Two flat links of a gripper swing on this post, one above and one below the frame plate.

Heights from the plate's underside:

- Plate: 3 mm thick, with a 4.2 mm hole. The post must stay in it by itself during assembly.
- Upper link: 2.5 mm thick, 4.2 mm hole, underside at +6.6 mm. A loose spacer, 3.5 mm long, fills the space between plate and link.
- Lower link: 2.5 mm thick, 4.2 mm hole, top at -3.2 mm.
- An M3 screw runs through everything. It is drawn to 0.4 N m with its nut, and both links must still turn freely.
- A neighbouring standoff leaves a radius of 3.9 mm free below the plate.
- The upper link may push sideways with 226 N, the lower one with less.

Needed: 2,000 a year.

The links must stay free while the screw is tight, so the screw has to clamp the post and not the links. One turned piece of free-cutting steel does this, with both journals and the press seat cut in one chucking.

From below, its steps are a 2.7 mm journal, a 3.1 mm collar, a 3 mm seat and a 6.3 mm journal. The lower link has 0.2 mm of end play. The upper one has 0.3 mm, because the thicknesses of plate and spacer vary too.

The seat is 4.23 mm and presses into the plate from below until the collar stops it. The 4.15 mm journals pass through the hole freely. The collar is 6 mm, inside the free space.

The upper link loads the post 4.85 mm above the plate. On the 4.15 mm journal with its 3.1 mm bore, 226 N gives about 227 MPa. The tight screw presses with about 670 N and adds 112 MPa; drawn bar yields near 400 MPa.

CAD program (CadQuery, mm):

```python
"""Base post. Pressed into the base plate from below; it carries an outer link at each end."""

import cadquery as cq

PLAY = 0.1  # at each face that slides
SPACER_PLAY = 0.1  # more on a base post's upper journal, for the thickness tolerances of base plate and wide spacer
PIVOT_D = 4.2  # reamed, for the journals of the posts
SCREW_D = 3.1  # close on an M3 screw
BASE_T = 3
ARM_T = 2.5
LINK_T = 2.5
CARRIER_GAP = 17  # between the two carrier plates, which hold the links' far ends
SERVO_DOWN = 26.7
EAR_T = 2.5
WIDE_SPACER = (4.3, 10, 3.5)
PIVOT_WASHER = (4.1, 7, 1)  # at the links' far ends; this post has none
STANDOFF_L = 7
EYELET_FLANGE = 0.8
JOURNAL_D, PRESS_D = PIVOT_D - 0.05, PIVOT_D + 0.03
LEAD_L, LEAD_R = 0.3, 0.08  # lead-in of each journal
BASE_POST_D = 6
EAR_Z = SERVO_DOWN
STANDOFF_Z = EAR_Z + EAR_T + EYELET_FLANGE
BASE_Z = STANDOFF_Z + STANDOFF_L
BASE_TOP = BASE_Z + BASE_T
ARM_Z = BASE_TOP + WIDE_SPACER[2] + PLAY  # gear arms and upper links
ARM_TOP = ARM_Z + ARM_T
HIGH_CARRIER_Z = ARM_TOP + PLAY + PIVOT_WASHER[2]
LOW_CARRIER_TOP = HIGH_CARRIER_Z - CARRIER_GAP
LOW_LINK_Z = LOW_CARRIER_TOP + PIVOT_WASHER[2] + PLAY
LINK_JOURNAL = LINK_T + 2 * PLAY
BASE_POST = [(JOURNAL_D, LINK_JOURNAL), (BASE_POST_D, BASE_Z - LOW_LINK_Z - LINK_T - PLAY), (PRESS_D, BASE_T), (JOURNAL_D, WIDE_SPACER[2] + LINK_JOURNAL + SPACER_PLAY)]


def height(steps):
    return sum(length for _, length in steps)


def post_section(steps):
    """Half the section of a post that stands on z = 0, with a lead-in at each end."""
    corners = [(d / 2, height(steps[:k + end])) for k, (d, _) in enumerate(steps) for end in (0, 1)]
    (foot, _), (head, top) = corners[0], corners[-1]
    points = [(0, 0), (foot - LEAD_R, 0), (foot, LEAD_L), *corners[1:-1], (head, top - LEAD_L), (head - LEAD_R, top), (0, top)]
    return cq.Workplane("XZ").polyline(points).close()


section = post_section(BASE_POST)
post = (
    section.revolve(360, (0, 0, 0), (0, 1, 0))
    .faces(">Z").workplane()
    .hole(SCREW_D)
)

result = post
```
